- One of two parallel links by which a servo's crank tilts a drone's motor cradle.
- Datum: the pin on the cradle. The crank's pin lies 43 mm straight below it, and stays so through the whole tilt of 30° either way.
- Both pins are 6 mm shoulder screws with 6 mm between head and seat.
- Each pin runs in a composite bush, 6 x 8 mm and 5.5 mm long, pressed into the link.
- Both pins sit 45 mm from their axes of rotation.
- Torque at the crank: up to 49 N m, reversing about 90 times a second at full rotor speed. Size the link to carry it alone.
- Play shows up as wobble in flight.
- Open to rain and dust.
- 8,000 a year.

At 30° of tilt the crank's lever shrinks to 45 x cos 30° = 39 mm, so one link alone carries 49 / 0.039 = 1.26 kN in push and pull.

I use a straight bar, 13 mm wide with fully round ends, from 4.76 mm plate. Beside each 8 mm hole there remain two strips of 2.5 mm: 1,260 / (5 x 4.76) = 53 MPa in 6061-T6. With both links at work it is half that.

The pull returns some 90 times a second, so fatigue decides. A pin in a hole this wide raises the stress at the hole's edge about 2.4 times, to 127 MPa. Push bears on the other side of the hole, so the edge swings between nought and 127: 64 either side of a mean of 64. There 6061-T6 stands a swing of about 97 x (1 - 64 / 310) = 77 MPa. One link alone holds, but with only 1.2 in hand. The anodising must therefore be the thin kind, about 10 µm: a hard coat would eat that margin.

The plate is thinner than the bush, and the bush shorter than the screw's shoulder. The screws can be tightened fully while the link still swings free.

Laser-cut holes are too rough for pressed bushes, so both are reamed, 43 mm apart like the axes they join. A small chamfer leads the bushes in. The outline is then tumbled and anodised.

CAD program (build123d, mm):

```python
"""Link, drawn flat: the cradle's pin is at the origin, at half the plate's thickness, and up is +y."""

import math
from collections import namedtuple
from build123d import *

LINK_T = 4.76
SERVO_Z = -43
PITCH = {3: 0.5, 4: 0.7, 5: 0.8, 6: 1, 8: 1.25, 10: 1.5, 12: 1.5}  # of metric threads; M12 is a fine one
CUT = Mode.SUBTRACT
ASIDE = Mode.PRIVATE
X, Y, Z = Vector(1, 0, 0), Vector(0, 1, 0), Vector(0, 0, 1)


def tan(degrees):
    return math.tan(math.radians(degrees))


def rect(a0, a1, b0, b1, r=0):
    return [(a0, b0, r), (a1, b0, r), (a1, b1, r), (a0, b1, r)]


def point(frame, x, y, z):
    return (frame * Pos(x, y, z)).position


def way(frame, v):
    return point(frame, *v) - frame.position


def sketch(points, axis="z", at=0, inset=0, frame=Location()):
    """A face across an axis, through corners (a, b) or (a, b, radius), drawn in by inset."""
    flat = [Vector(p[0], p[1]) for p in points]
    sense = math.copysign(1, sum(a.cross(b).Z for a, b in zip(flat, flat[1:] + flat[:1])))
    lift = {"x": lambda v: Vector(at, v.X, v.Y), "y": lambda v: Vector(v.X, at, v.Y), "z": lambda v: Vector(v.X, v.Y, at)}[axis]
    corners = []
    for k, p in enumerate(flat):
        a, b = (p - flat[k - 1]).normalized(), (flat[(k + 1) % len(flat)] - p).normalized()
        p = p + (Z.cross(a) + Z.cross(b)) * (sense * inset / (1 + a.dot(b)))
        turn = math.atan2(a.cross(b).Z, a.dot(b))
        if len(points[k]) > 2 and points[k][2]:
            r = max(points[k][2] - inset * sense * math.copysign(1, turn), 0.3)
            reach = r * math.tan(abs(turn) / 2)
            corners.append([p - a * reach, p + (b - a).normalized() * (r / math.cos(turn / 2) - r), p + b * reach])
        else:
            corners.append([p])
    edges = []
    for here, there in zip(corners, corners[1:] + corners[:1]):
        if len(here) == 3:
            edges.append(Edge.make_three_point_arc(*map(lift, here)))
        if (here[-1] - there[0]).length > 1e-5:
            edges.append(Edge.make_line(lift(here[-1]), lift(there[0])))
    return frame * Face(Wire(edges))


def pad(points, axis, start, end, draft=0, inset=0, frame=Location(), mode=Mode.ADD):
    """Extrudes an outline along an axis from start to end, leaning in by the draft."""
    face = sketch(points, axis, start, inset, frame)
    if draft:
        return loft([face, sketch(points, axis, end, inset + abs(end - start) * tan(draft), frame)], ruled=True, mode=mode)
    return extrude(face, amount=abs(end - start), dir=way(frame, {"x": X, "y": Y, "z": Z}[axis] * (end - start)), mode=mode)


def turned(profile, frame=Location(), mode=Mode.ADD):
    """Revolves an outline of (radius, height) about the frame's z."""
    return revolve(sketch(profile, "y", frame=frame), Axis(frame.position, way(frame, Z)), mode=mode)


Bore = namedtuple("Bore", "at along d depth kind lead", defaults=["clear", 0])  # kind: clear, pilot, tap, ream or spot (flat bottom); lead: the chamfer at its mouth


def bore_solid(b):
    """A tapped hole stands at its major diameter, over the tap drill's run-out and point."""
    r, core = b.d / 2, (b.d - PITCH[b.d]) / 2 if b.kind == "tap" else b.d / 2
    run_out = [(core, b.depth), (core, b.depth + 2 * PITCH[b.d])] if b.kind == "tap" else []
    tip = (run_out[-1][1] if run_out else b.depth) + (0 if b.kind == "spot" else 0.6 * core)
    mouth = [(r + b.lead, 0), (r, b.lead)] if b.lead else [(r, 0)]
    return turned([(0, 0), *mouth, (r, b.depth), *run_out, (0, tip)], Plane(b.at, z_dir=b.along).location, ASIDE)


def drill(bores):
    if bores:
        add([bore_solid(b) for b in bores], mode=CUT)


LINK = rect(-6.5, 6.5, SERVO_Z - 6.5, 6.5, 6.5)


def link_holes():
    return [Bore((0, z, -LINK_T / 2), Z, 8, 7, "ream", 0.3) for z in (0, SERVO_Z)]


points = LINK
thickness = LINK_T
bores = link_holes()

with BuildPart() as plate:
    pad(points, "z", -thickness / 2, thickness / 2)
    drill(bores)

result = plate.part
```
